A soft PTFE slide ring, 12 x 14 x 2 mm, seals coolant at 20 bar on a hardened 12 mm sleeve that turns at 3,000 rpm. It lies with its O-ring in a gland 17 mm in diameter. This part closes the gland's open side, so that pressure cannot push the slide ring out along the sleeve.

Measured from the gland's edge, the housing bore is 19 mm in diameter, and the groove of a snap ring starts at 2 mm. The snap ring holds this part in. The part stands still; the sleeve may touch it if the spindle deflects, and must not be scored. Emulsion wets it on both sides. It is taken out at each yearly seal change. Yearly number: 300.

The gap round the sleeve decides this part: too wide and the PTFE creeps into it, too tight and the ring rubs. A 12.2 mm bore leaves 0.1 mm all round. The outside is 18.94 mm, only 0.03 mm clear of the housing on each side, so the ring can shift by less than the gap and still comes out by hand.

It is 2 mm thick and fills the space between gland and snap ring. The pressure acts on the annulus from 12.2 to 17 mm, about 110 mm², and pushes with 220 N, which the snap ring takes.

Phosphor bronze is softer than the hardened sleeve, so a touch wears the ring and not the sealing track; it also stands up to emulsion. The ring is plain, with square edges, because a chamfer at the bore would widen the gap just where the PTFE needs support. It is turned from bar in one set-up and tumbled.

The model, in build123d:

```python
"""Backing ring."""

from build123d import *

COOLANT_SEAL = (12, 14, 2)
BACKING_D = 19
BACKING_RING = (COOLANT_SEAL[0] + 0.2, BACKING_D - 0.06, 2)


def land(d, start, end, first=0, last=0):
    """A cylinder in an outline, with the chamfers at its start and its end."""
    return [(d, start, first), (d, end, last)]


def chamfered(outline):
    """The points of an outline with its chamfers worked in."""
    points = []
    for i, (d, z, *size) in enumerate(outline):
        corner = Vector(d / 2, z)
        if any(size):
            neighbours = outline[i - 1], outline[(i + 1) % len(outline)]
            points += [corner + (Vector(n[0] / 2, n[1]) - corner).normalized() * size[0] for n in neighbours]
        else:
            points.append(corner)
    return [(p.X, p.Y) for p in points]


def half_section(outside, inside=()):
    """Sketch to revolve about z. Both outlines run the same way; without an inside the piece is solid."""
    inside = inside or [(0, outside[0][1]), (0, outside[-1][1])]
    with BuildSketch(Plane.XZ) as sketch:
        Polygon(*chamfered([*outside, *reversed(inside)]), align=None)
    return sketch.sketch


def make_ring(bore, outside, length, edge=0):
    with BuildPart() as ring:
        revolve(half_section(land(outside, 0, length, edge, edge), land(bore, 0, length, edge, edge)), Axis.Z)
    return ring.part


result = make_ring(*BACKING_RING)
```
